A charging pad's radio-frequency power stage sits on a circuit board inside a ventilated metal cover. This part carries off the heat of its four transistors.

- Heat: about 20 W, arriving through the board and a 0.5 mm insulating pad.
- Two M3 screws come up through the board, 64 mm apart on the long centre line, and pull the part down.
- A 40 mm fan blows straight down on the part's middle. The air can leave only at the cover's two open ends, which lie along the same centre line.
- Free board area: 90 x 38 mm. The fan's screws end 29.8 mm above the pad.
- Base no more than 40 K above the air around it.
- Filtered but damp outdoor air. 50 a year.

Twenty watts at 40 K needs 0.5 W/K. With fan air I count on about 40 W/m²K, so I want at least 0.0125 m² of surface. Four fins, 21 mm high and 80 mm long, with the three floors between them give 0.0154 m², or about 33 K.

The fins run lengthwise, because the air leaves at the ends. They are 2 mm thick with 8 mm gaps, wide enough for air that arrives from above and has to turn. The 5 mm base spreads the heat and gives the M3 threads ten turns. Both holes lie on the centre line, which falls in the middle gap, so the drill meets no fin and a screw's tip can stand out harmlessly.

A constant section suits an extruded 6063 profile: saw to length, drill and tap two holes, then anodise black against the damp. At 26 mm high it stays 3.8 mm under the fan's screws.

CAD program (FreeCAD, mm):

```python
"""Inverter heat sink."""

import FreeCAD as App
import Part
from FreeCAD import Vector

INVERTER_SINK = (80, 32, 26)
INVERTER_SINK_HOLES = [(-32, 0), (32, 0)]
SINK_BASE, SINK_FIN = 5, 2


def fin_outline(width, height, fins):
    """The section of a heat sink: its base on 0, the fins up."""
    pitch = (width - SINK_FIN) / (fins - 1)
    points = [(-width / 2, 0), (width / 2, 0), (width / 2, height)]
    for k in range(fins - 1):
        u = width / 2 - SINK_FIN - k * pitch
        points += [(u, height), (u, SINK_BASE), (u - pitch + SINK_FIN, SINK_BASE), (u - pitch + SINK_FIN, height)]
    return points + [(-width / 2, height)]


INVERTER_SINK_OUTLINE = fin_outline(INVERTER_SINK[1], INVERTER_SINK[2], 4)
length = INVERTER_SINK[0]
outline = INVERTER_SINK_OUTLINE
holes = INVERTER_SINK_HOLES

points = [Vector(-length / 2, y, z) for y, z in outline]
profile = Part.Face(Part.makePolygon(points + points[:1]))
sink = profile.extrude(Vector(length, 0, 0))
for x, y in holes:
    sink = sink.cut(Part.makeCylinder(1.5, SINK_BASE + 2, Vector(x, y, -1)))  # M3

result = sink
Part.show(result)
```
